A small servo motor in a robot's wrist drives a toothed belt, and this part holds the motor and lets it be shifted to tighten the belt. The motor is 40 mm square, with a pilot 30 mm across and 2.5 mm high and four 3.4 mm holes on a 46 mm circle, at 45° to its sides. Its body hangs through a 42 mm square window in the wrist casting, which has two M4 threads 35 mm ahead of the shaft, one 10 mm below its axis and one 12 mm above. The driven pulley lies 103 mm ahead and 20.5 mm below; both pulleys have a pitch radius of 11.5 mm. The belt pulls with 80 N at peak and runs 13.5 mm above the casting. There is room for 22 mm behind the shaft, 49 mm ahead and 21 mm above and below, narrowing to 20 mm above at the front. 120 a year.

The plate lies on the casting with the motor's flange against its underside, so it must be thin and carry threads. At 3 mm it is thicker than the 2.5 mm pilot, which therefore doesn't stand out, and it gives the M3 motor screws six turns of thread. Aluminium that thin would strip sooner, so I use DC01, cut by laser and tapped in a jig.

A 30.4 mm hole takes the pilot. Ahead of it are two slots of 7.5 × 4.5 mm along the arm. They allow more travel than the window, where the motor can move 1 mm each way.

One slot lies between the belt's two runs and the other just above the upper run. Both M4 heads stay clear of the belt, so a key can reach them while it is under tension. The plate is tumbled and blackened, which adds no thickness under the motor.

CAD program (CadQuery, mm):

```python
"""Motor plate. The motor's shaft is the z axis, and z = 0 lies on the casting; x runs ahead to the driven pulley, and y is the brief's up."""

import cadquery as cq

CLEAR = {3: 3.4, 4: 4.5, 5: 5.5, 6: 6.6, 8: 9, 10: 11, 12: 13.5, 16: 17.5}  # ISO 273 medium

# Servo motor: flange face on z = 0, shaft toward +z, socket toward -x.
PILOT, PCD, M = 30, 46, 3
MOTOR_PLATE, MOTOR_PLATE_T, MOTOR_PLATE_SLOTS = [(-20, -20), (43, -20), (43, 18), (24, 20), (-20, 20)], 3, [(35, -10), (35, 12)]  # one slot inside the belt, one beside it


def motor_plate():
    """Its slots let the motor slide to tighten the belt."""
    return (
        cq.Workplane("XY")
        .polyline(MOTOR_PLATE)
        .close()
        .extrude(MOTOR_PLATE_T)
        .edges("|Z")
        .fillet(4)
        .faces(">Z")
        .workplane(origin=(0, 0, 0))
        .hole(PILOT + 0.4)
        .pushPoints(MOTOR_PLATE_SLOTS)
        .slot2D(7.5, CLEAR[4])
        .cutThruAll()
        .polarArray(PCD / 2, 45, 360, 4)
        .hole(M)
    )


result = motor_plate()
```
